Design the disc between motor and reducer in a robot joint. It holds the motor shaft's front bearing and keeps the reducer's grease out of the motor. Three per robot, 600 a year.

Datum: the housing face it seats on, Z toward the motor. The housing has a 110 mm bore on the reducer side and an 83 mm H6 bore on the motor side; windings start at Z 3. The reducer's fixed ring seats at Z −4. It has a centring recess, 85 mm across and 1.8 mm deep, and an open cup of 60 mm. Its wave generator reaches up to Z −17. Twelve M4 screws on a 102 mm circle pass through to the housing. Anaerobic flange sealant closes the joint between reducer and disc.

The bearing, 25 × 37 × 7 mm, lies at Z −7 to 0 on a wave washer 0.7 mm high. The seal is 24 × 32 × 4 mm. The shaft turns at 3,030 rpm. Peak torque through the stack is 150 N m. Two M3 threads in the housing, opposite each other at radius 48.75 mm and each midway between two of the M4 screws, may hold the disc before the reducer comes.

Bearing, seal and both pilots must share one axis, so this is a turned part. It is 6061-T6, drilled and left bare.

The disc is 4 mm thick and clamped between reducer and housing, so the torque passes by clamping and the twelve screws. A pilot of 82.98 mm centres it in the housing, and one of 84.98 mm centres the reducer. Both are held to h6. The motor pilot ends at Z 2, 1 mm short of the windings.

A 44 mm hub reaches into the reducer's cup as far as Z −14, 3 mm from the wave generator. It has 3.5 mm of wall round the bearing. The bearing slides in a 37.01 mm bore, so the washer can preload it. This bore must be held to H6, which leaves the bearing 0.01 to 0.04 mm of play. Between bearing and seal the bore narrows to 27 mm, which gives each a shoulder and clears the shaft. The seal is pressed into a 32 mm bore, which must be held to H8.

Two countersunk M3 holes on the reducer side hold the disc during assembly, their heads below the seating face.

CAD program (CadQuery, mm):

```python
"""Large front flange."""

import cadquery as cq

# Z is the axis of the joint, from the output end to the cap
end = -64  # output end of the housing
screw = 4
gear_d = 110  # hat-type strain wave unit with crossed roller bearing
gear_h = 26
gear_pcd = 102
gear_screws = 12
ring_d = 85  # circular spline
shaft_d = 25  # bearing of the motor shaft
bearing_d = 37
bearing_w = 7
seal_d = 32
seal_w = 4
stator_d = 85  # frameless motor

gear_0 = end + screw + 1
gear_1 = gear_0 + gear_h
shoulder = gear_1 + screw
hub_0 = shoulder - bearing_w - seal_w - 3

PILOT_H = 1.5
WAVE_WASHER = 0.7  # fitted height
LEAD_IN = 0.5
EDGE = 0.3
REGISTER = 0.02
FREE_PLAY = 0.2
CLEARANCE = {3: 3.4, 4: 4.5}
SUNK = 0.3  # a countersunk head lies so far under its face


def make_front_flange():
    """Adapter disc with the front bearing and the outer grease seal. One pilot centres it in the housing's bore on the motor side, the other centres the flexspline. Z points toward the motor; the housing face that the disc seats on lies at z = -29."""
    seat = shoulder - bearing_w - WAVE_WASHER
    top = shoulder + PILOT_H + LEAD_IN
    hub_r = (bearing_d + 7) / 2
    gear_pilot_r = (ring_d - REGISTER) / 2
    motor_pilot_r = (stator_d - 2 - REGISTER) / 2
    rim_r = (gear_d - FREE_PLAY) / 2
    bearing_r = (bearing_d + REGISTER / 2) / 2
    seal_r = seal_d / 2
    bore_r = (shaft_d + 2) / 2

    flange = (
        cq.Workplane("XZ")
        .polyline([
            (seal_r, hub_0 + LEAD_IN),
            (seal_r + LEAD_IN, hub_0),
            (hub_r - LEAD_IN, hub_0),
            (hub_r, hub_0 + LEAD_IN),
            (hub_r, gear_1 - PILOT_H),
            (gear_pilot_r - EDGE, gear_1 - PILOT_H),
            (gear_pilot_r, gear_1 - PILOT_H + EDGE),
            (gear_pilot_r, gear_1),
            (rim_r - EDGE, gear_1),
            (rim_r, gear_1 + EDGE),
            (rim_r, shoulder - LEAD_IN),
            (rim_r - LEAD_IN, shoulder),
            (motor_pilot_r, shoulder),
            (motor_pilot_r, top - LEAD_IN),
            (motor_pilot_r - LEAD_IN, top),
            (bearing_r + LEAD_IN, top),
            (bearing_r, top - LEAD_IN),
            (bearing_r, seat),
            (bore_r, seat),
            (bore_r, hub_0 + seal_w),
            (seal_r, hub_0 + seal_w),
        ])
        .close()
        .revolve(360, (0, 0), (0, 1))
    )

    # The reducer's screws
    flange = (
        flange.copyWorkplane(cq.Workplane("XY", origin=(0, 0, shoulder)))
        .polarArray(gear_pcd / 2, 0, 360, gear_screws)
        .hole(CLEARANCE[screw])
    )

    # The two screws that hold and clock the front flange until the reducer's are in
    rear_screw_r = (stator_d + gear_d) / 4
    gear_side = cq.Plane(origin=(0, 0, gear_1), xDir=(1, 0, 0), normal=(0, 0, -1))
    return (
        flange.copyWorkplane(cq.Workplane(gear_side))
        .polarArray(rear_screw_r, 90 - 180 / gear_screws, 360, 2)
        .cskHole(CLEARANCE[3], 2.24 * 3 + 2 * SUNK, 90)
    )


result = make_front_flange()
```
